- The moving half of a joint that sets the tilt of a camera, a lidar or a short camera boom on a robot.
- Datum: the pivot axis.
- It enters a fork with a 22 mm gap. The cheeks are 40 mm wide and rounded by 20 mm about the axis; the fork's floor is 35 mm away. An M8 bolt through the axis pinches the cheeks together.
- The carried part has a 40 × 40 mm face, 45 mm from the axis, with an M8 thread or nut in its middle that needs about 15 mm of screw.
- Tilt: anywhere from 0 to 62°, set by hand and then clamped.
- Load: 4 N m about the axis at rest, 12 N m in a jolt.
- Rain and dust.
- 15 a year.

The joint holds by friction, so both flanks must be flat and parallel. I mill the tongue from 6061-T6, 21.9 mm thick: 0.1 mm of play to enter the fork, which the bolt easily closes. At an assumed 10 kN, two faces with 0.15 friction at about 12.5 mm radius hold 37 N m, against 12.

A foot of 40 × 40 mm meets the carried part. It begins 21 mm from the axis, so it passes the cheeks' rounding by 1 mm at every tilt. The tongue's end is rounded by 20 mm about the axis and stays 15 mm off the fork's floor.

The screw for the carried part runs lengthwise. A 14 mm hole from the round end leaves 10 mm of foot under its head, so an M8 × 25 reaches 15 mm beyond. This hole crosses the 8.2 mm pivot hole, so the screw has to be tightened before the tongue enters the fork.

The part in CadQuery (millimetres):

```python
"""Pivot tongue. z = 0 is the foot's face on the carried part; the pivot axis runs along y at z = 45."""

import cadquery as cq

PROFILE = 40
PIVOT_L, PIVOT_BASE, PIVOT_GAP, PIVOT_SHOULDER, PIVOT_HOLE = 45, 10, 22, 24, 8.2
CLEAR = {3: 3.4, 4: 4.5, 5: 5.5, 6: 6.6, 8: 9, 10: 11}
HEAD_ROOM = {4: 8, 5: 10, 6: 11, 8: 14}

a = PROFILE / 2

tongue = (
    cq.Workplane("XZ")
    .moveTo(-a, 0)
    .lineTo(a, 0)
    .lineTo(a, PIVOT_L)
    .threePointArc((0, PIVOT_L + a), (-a, PIVOT_L))
    .close()
    .extrude(PIVOT_GAP / 2 - 0.05, both=True)
)
shoulder = cq.Workplane("XY").rect(PROFILE, PROFILE).extrude(PIVOT_SHOULDER)
head_room = (
    cq.Workplane("XY", origin=(0, 0, PIVOT_BASE))
    .circle(HEAD_ROOM[8] / 2)
    .extrude(PIVOT_L + a)
)
screw_hole = cq.Workplane("XY").circle(CLEAR[8] / 2).extrude(PIVOT_BASE)
pivot_hole = (
    cq.Workplane("XZ", origin=(0, 0, PIVOT_L))
    .circle(PIVOT_HOLE / 2)
    .extrude(a, both=True)
)

result = tongue.union(shoulder).cut(head_room).cut(screw_hole).cut(pivot_hole)
```
